A swivel pad snaps onto the ball of a clamp spindle. Something hidden inside the pad has to hold it there, and that is this part.

- Ball: 11.9 mm in diameter, pushed in from above.
- Groove in the pad: 14.8 mm across and 1 mm high, then a 45 degree roof closing to a throat of 13.7 mm. The opening below the groove is 12 mm.
- The groove's straight wall ends 2 mm above the centre of the seated ball.
- The part goes in through the throat by hand and must not come out by itself.
- It must let the ball in, close behind it, and give way to a firm pull when the pad is changed.
- It carries no clamping force. It sits in grease.
- Yearly need: 3,000, plus spares.

An open ring of round wire does both jobs, because it can close to enter the pad and open to pass the ball. Round wire also has no edge to catch on either.

The wire is 1.4 mm thick, coiled to 12.7 mm at its centre line. That makes the ring 14.1 mm outside, so it closes by 0.2 mm a side through the 13.7 mm throat and then springs out behind it. Inside it measures 11.3 mm, so the ball must open it by 0.3 mm a side. Opened that far it is 14.7 mm outside and still fits the 14.8 mm groove.

The ring covers 315 degrees. The gap of 45 degrees is about 5 mm along the wire, while closing through the throat uses only 1.3 mm.

Spring steel wire takes both movements without a set. It is coiled cold and blackened.

The model, in build123d:

```python
"""Pad ring."""

from build123d import *

RING_D = 12.7
RING_WIRE = 1.4
RING_ARC = 315

with BuildPart() as ring:
    with BuildSketch(Plane.XZ), Locations((RING_D / 2, 0)):
        Circle(RING_WIRE / 2)
    revolve(revolution_arc=RING_ARC)

result = ring.part
```
